Two small wheels hold up the front of a vacuum cleaner's floor head, so that its sole glides 4 mm above hard floors and rugs. Each turns on a fixed steel pin, 1.5 mm across, whose centre is 7 mm above the floor, inside a well 8.5 mm wide and 14.6 mm long that opens downward. One wheel may carry 12.5 N, half the cleaner's weight, through grit and hair and without oil. It must not mark the floor. That makes 400,000 wheels a year.

With the pin 7 mm up, the wheel is 14 mm across, which leaves 0.3 mm to the well at front and rear. Acetal runs dry on steel and is moulded in many cavities at once.

The hub is 8 mm long, 0.25 short of each wall, so it keeps the wheel upright in the well. Its bore has 0.2 mm of play on the pin. Pressure in the bore is 12.5 / (1.5 x 8) = 1 MPa, which is light for acetal.

The rim is only 6 mm wide, so hub and not tread rubs the walls. Between them a 2 mm web keeps the sections even. The tread is slightly crowned with rounded edges, which spares the floor and puts the mould's parting at the crown.

CAD program (CadQuery, mm):

```python
"""Front wheel, drawn lying on its side: the pin's axis is z, and the origin is the wheel's centre."""

import cadquery as cq

FRONT_PIN_D = 1.5
FRONT_WHEEL_D = 14

r = FRONT_WHEEL_D / 2
half = [(FRONT_PIN_D / 2 + 0.1, 4), (2.3, 4), (2.5, 1), (r - 1.8, 1), (r - 1.7, 3), (r - 0.1, 3)]

result = (
    cq.Workplane("XZ")
    .polyline(half + [(r, 0)] + [(u, -v) for u, v in half[::-1]])
    .close()
    .revolve(360, (0, 0), (0, 1))
    # the two edges of the tread
    .edges(cq.selectors.RadiusNthSelector(-2))
    .fillet(0.8)
)
```
